- Job: a child winds a clockwork toy with it, between finger and thumb. It stays on the toy.
- Sits on: a steel arbor, 2.5 mm square with 0.3 mm corners, which stands 11.3 mm out of the body's side.
- Keep at least 1 mm off the body's side.
- Winding torque rises to 115 N mm; finger and thumb may give no more than 10 N each.
- Safety test: 67 N pull along the arbor, 0.45 N m twist.
- Room: 16 mm round the arbor's axis, because the toy's shoulder lies beyond. The left arm can swing into this room, so the child turns it clear before winding, and leaves it clear while the toy runs, since the key turns then too.
- It is handled constantly, indoors. No sharp edges or rust.
- 100,000 a year.

At 10 N a finger, 115 N mm needs the fingers at least 5.8 mm from the axis. I put the middle of each wing at 7.3 mm, which makes 115 / 14.6 = 8 N. The wings have round lobes of 4.7 mm radius and span 24 mm, well inside the room allowed.

A cast key would need a square hole and a separate fastening. One stamping of 1 mm mild steel does both jobs. Two slits divide its middle into three bands, each 2.6 mm wide. The outer two bend over the square on one side and the middle one on the other, so together they enclose all four faces. They are formed 0.04 mm tight and squeezed shut on the arbor.

Stamping leaves square edges with a burr on one side, which would miss the need for no sharp edges. So the keys are tumbled after forming and before plating, until the burr is gone and the edges are rounded to about 0.2 mm. The model shows the key before tumbling. Nickel plating keeps rust off the fingers. The bands' hold in the pull and twist tests has to be proved on samples.

The model, in OpenSCAD:

```openscad
// Key. The origin is on the arbor's axis at the key's inner end, 1.8 mm off the body's side; z points away from the body.

$fn = 96;
eps = 0.001;

KEY_T = 1;
KEY_GRIP = 0.04;
KEY_SPAN = 24;
KEY_LOBE_R = 4.7;
KEY_LOBE_Z = 7;
KEY_BAND = 2.6;
KEY_BEND_R = 0.3;
KEY_BANDS = [1, -1, 1];
KEY_SLIT = 1;
KEY_SLIT_LONG = 8;
ARBOR = 2.5;
KEY_LONG = 3 * KEY_BAND + 2 * KEY_SLIT;

function arc(centre, r, from, to) =
    let (steps = ceil($fn * abs(to - from) / 360))
    [for (i = [0:steps])
        let (a = from + (to - from) * i / steps)
        centre + r * [cos(a), sin(a)]];

function reverse(points) = [for (i = [len(points) - 1:-1:0]) points[i]];

// One face of the bent sheet, at this height over its middle line
function band_face(reach, height) =
    let (
        apex = (ARBOR + KEY_T - KEY_GRIP) / sqrt(2),
        bend = KEY_BEND_R + KEY_T / 2,
        foot = apex + bend * tan(22.5)
    )
    concat(
        [[-reach, height]],
        arc([-foot, bend], bend - height, -90, -45),
        arc([0, apex - bend * sqrt(2)], bend + height, 135, 45),
        arc([foot, bend], bend - height, -135, -90),
        [[reach, height]]
    );

module key_outline() {
    lobe = [KEY_SPAN / 2 - KEY_LOBE_R, KEY_LOBE_Z];
    wing = arc(lobe, KEY_LOBE_R, -62, 143);
    half = concat([[0, 0], [3.6, 0]], wing, [[0, wing[len(wing) - 1].y]]);
    polygon(half);
    mirror([1, 0]) polygon(half);
}

// One band bends over the square arbor, or under it.
module key_band(way, reach) {
    section = concat(band_face(reach, KEY_T / 2), reverse(band_face(reach, -KEY_T / 2)));
    linear_extrude(KEY_BAND)
        polygon([for (p = section) [p.x, way * p.y]]);
}

// The edges are square here, as stamped; tumbling rounds them to about 0.2 mm before plating
union() {
    for (band = [0:len(KEY_BANDS) - 1])
        translate([0, 0, band * (KEY_BAND + KEY_SLIT)])
            key_band(KEY_BANDS[band], KEY_SLIT_LONG / 2 + eps);
    rotate([90, 0, 0])
        linear_extrude(KEY_T, center = true)
            difference() {
                key_outline();
                square([KEY_SLIT_LONG, 2 * (KEY_LONG - eps)], center = true);
            }
}
```
